Beside each drive wheel of a school robot a roller chain runs along the chassis, and fingers must be kept out of it. Take the wheel's axle at the chassis face as datum, with x along the chain; the motor's sprocket is at x = -143.9. The chain is centred 11 mm off the face and is 13 mm wide over its pins. Its loop reaches 43.5 mm from the axle and 24 mm from the motor's shaft. The tyre is 110 mm in radius; its side passes 19 mm off the face, and the wheel's disc inside it 22 mm. Three screw heads inside a 46.5 mm circle about the axle must bear on the chassis itself. The chassis has M4 threads at x = -60 and -100. A separate cap, 32 mm high, guards the motor's end beyond x = -114; its sides begin at x = -116. Make 120 a year.

A guard this shallow suits folded sheet: 2 mm 5052 aluminium, laser cut, bent to a 3 mm inside radius and powder coated.

The web lies flat on the chassis and leaves 2.5 mm under the chain's pins. Three sides fold up to 17 mm, 2 mm short of the tyre and 5 mm short of the wheel's disc, so the wheel itself closes the tray as far as the tyre reaches. The fourth side, at x = -112, stays open because the chain runs on to the motor there.

The tray alone does not keep fingers out of that open end. Above the long sides the tyre ends at x = -103 and the cap's sides begin at x = -116, which leaves a 13 mm gap with the chain 10 mm inside it. The cap's designer is therefore asked to lengthen the cap over this end. Its edge is to follow the tyre 4 mm off, on a radius of 114 mm about the axle, which brings its sides to about x = -107. Nearer the chassis than 19 mm the sides are to stop at x = -113, so that they clear the tray's walls by 2 mm. The widest opening left, below the tyre's rounded shoulder, is then less than 7 mm, too narrow for a finger. The chain must not run until this longer cap is fitted. The tray needs no change for it, and the model below has only the tray.

The long sides taper by 8 degrees, nearly parallel to the chain's two runs, and stand about 8 mm outside it at the axle. The end wall clears the chain by 4.5 mm.

A 52 mm hole round the axle lets the three screws seat on the chassis. The two M4 screws lie on the centre line, between the chain's runs.

The model, in CadQuery:

```python
"""Chain tray. Lies on the chassis at z = 0; the wheel closes it, except at its open end."""

import math
import cadquery as cq

CLEAR = {2.5: 2.9, 3: 3.4, 4: 4.5, 5: 5.5, 6: 6.6, 8: 9}
CHAIN_CENTRES = 143.9
CASE_T = 2
CASE_R = 3
CASE_HALF = 29
CASE_TAPER = 8
CASE_HIGH = 17
CASE_TRAY = (-112, 45)
CASE_SCREWS = [(-60, 0), (-100, 0)]
AXLE_PCD = 36


def tan(degrees):
    return math.tan(math.radians(degrees))


def half(x):
    return CASE_HALF + (x + CHAIN_CENTRES) * tan(CASE_TAPER)


def fold(a, b, high):
    """A side folded up along the edge from a to b: the bend of the sheet and the wall above it."""
    along = b - a
    outward = along.cross(cq.Vector(0, 0, 1))
    long = along.Length - 2 * CASE_T
    outer = CASE_R + CASE_T
    s = math.sqrt(0.5)
    return (
        cq.Workplane(cq.Plane(origin=(a + b) * 0.5, xDir=outward, normal=along * -1))
        .moveTo(0, 0)
        .threePointArc((outer * s, outer - outer * s), (outer, outer))
        .lineTo(outer, high)
        .lineTo(CASE_R, high)
        .lineTo(CASE_R, outer)
        .threePointArc((CASE_R * s, outer - CASE_R * s), (0, CASE_T))
        .close()
        .extrude(long / 2, both=True)
    )


def chain_case(ends, high, *hole_groups):
    """A tapered web, open at the first of its ends, with its other three sides folded up."""
    x0, x1 = ends
    corners = [(x0, -half(x0)), (x1, -half(x1)), (x1, half(x1)), (x0, half(x0))]
    case = cq.Workplane("XY").polyline(corners).close()
    for d, spots in hole_groups:
        case = case.pushPoints(spots).circle(d / 2)
    case = case.extrude(CASE_T)
    for a, b in zip(corners, corners[1:]):
        case = case.union(fold(cq.Vector(*a), cq.Vector(*b), high))
    return case


result = chain_case(CASE_TRAY, CASE_HIGH, (AXLE_PCD + 16, [(0, 0)]), (CLEAR[4], CASE_SCREWS))
```
